- Job: an upright rib inside a drone's hull, in line with each arm. It props the hatch rim and carries the battery tray's rail.
- Datum: radius from the hull's axis; height from the plane of the arms.
- Floor plate: top at -42.8, 2 mm thick, with a radial slot 2.1 mm wide from radius 84 to 124.
- Rail: underside at -4.8, 2 mm thick, from radius 96 to 112, with a 2.1 mm slot from 100 to 108.
- Rim: underside at 48.8, outward from the hatch edge at radius 136. From radius 151 it slopes down to 47.3 at radius 152.5.
- Hull flank: inner face at radius 162.1 at height 42.
- Leads: two power leads, 3.5 mm thick, cross each of the two front ribs at about radius 128, at heights -27.6 and -34.8. The window there stays free of a diagonal.
- Fitting: down through the hatch, then outward under the rim.
- Load: a sixth of 5 kg of packs at twice gravity, 16 N, plus hands leaning on the rim.
- Needed: 720 a year, as light as practical.

A flat rib under a small load suits routed sheet: no mould, and light. I use 2 mm phenolic laminate, bonded in place.

Fitting sets the outline. The rib reaches radius 162 under the rim but must pass a hatch of radius 136. The foot's tab, from radius 112 to 124, drops into the long slot 28 mm further in. The rib's outer edge is then at 134, and it slides outward until it stands under the rim. A second tab locates the rail.

The top edge follows the rim and its step with 0.5 to 0.6 mm to spare. The height of a welded sheet hull varies by a few tenths of a millimetre: with only 0.05 to 0.1 mm, and next to none at the step's corner, the rib would jam in a low one before it stands under the rim. Thickened epoxy, pressed in from both sides once the rib stands in place, fills the gap, and the rib bears through it.

Six windows leave 5 mm edge strips with diagonals between them, and an upright runs close to the hatch edge, where hands push down. Window corners have a 2 mm radius for the cutter. Small round reliefs beside each tab let its shoulders seat square.

The part in CadQuery (millimetres):

```python
"""Arm rib. Stands under the tray rail and the hatch rim, in line with an arm; X is the hull's radius, Y its height."""

import cadquery as cq

THIN = 2
CORNER_R = 2  # inside corners of routed plates
GLUE = 0.15  # bond line
WALL = 1.2
BELLY_Z = -46
RIM_Z = 50
RIM_R = 151.5
HATCH_R = 136
FLOOR_Z = BELLY_Z + WALL
DECK_Z = FLOOR_Z + THIN  # top of the floor plate
RAIL_Z = FLOOR_Z + 40
RIB_R, RIB_POST_R, RIB_WEB = (80, 162), 134, 5
RIB_FOOT_TAB = (112, 124)
RIB_TOP_TAB = (100, 108)
TAB_RELIEF = 3.2
RIB_TOP, RIB_SHOULDER = RIM_Z - WALL - 0.55, ((RIB_R[1], 41.5), (156, 46.7), (152.2, 46.7))  # the rib bears under the rim and its step through 0.5 to 0.6 of epoxy, which takes up the hull's tolerance; its outer corner follows the hull's shoulder

(inner, outer), top, w = RIB_R, RIB_TOP, RIB_WEB
low, high, mid = DECK_Z + w, RAIL_Z - w, (inner + RIB_POST_R) / 2
bays = [
    [(inner + w, low + w), (inner + w, high), (mid - w, high)],
    [(inner + 2 * w, low), (mid, low), (mid, high - w)],
    [(mid + w, low), (RIB_POST_R + w, low), (RIB_POST_R + w, high), (mid + w, high)],
    [(RIB_POST_R + 2 * w, low + w), (outer - w, low + 2 * w), (outer - w, high), (RIB_POST_R + 2 * w, high)],
    [(RIB_POST_R + w, RAIL_Z + w), (outer - w, RAIL_Z), (RIB_POST_R + w + 1, top - 4 * w)],
    [(outer - w, RAIL_Z + 2 * w), (outer - w, top - 4 * w), (RIB_POST_R + w + 2, top - w)],
]
outline = [
    (inner, DECK_Z),
    (outer - 18, DECK_Z),
    (outer, DECK_Z + 13),
    *RIB_SHOULDER,
    (RIM_R - 0.6, top),
    (HATCH_R, top),
    (RIB_POST_R, RAIL_Z),
    (inner, RAIL_Z),
]

rib = cq.Workplane("XY").polyline(outline).close().extrude(THIN)
for bay in bays:
    rib = rib.cut(cq.Workplane("XY").polyline(bay).close().extrude(THIN))
rib = rib.edges("|Z").fillet(CORNER_R)

for (start, end), z in ((RIB_FOOT_TAB, DECK_Z), (RIB_TOP_TAB, RAIL_Z)):
    tab = cq.Workplane("XY").center((start + end) / 2, z).rect(end - start, 2 * (THIN - GLUE)).extrude(THIN)
    reliefs = (
        cq.Workplane("XY")
        .pushPoints([(start - TAB_RELIEF / 2, z), (end + TAB_RELIEF / 2, z)])
        .circle(TAB_RELIEF / 2)
        .extrude(THIN)
    )
    rib = rib.union(tab).cut(reliefs)

result = rib
```
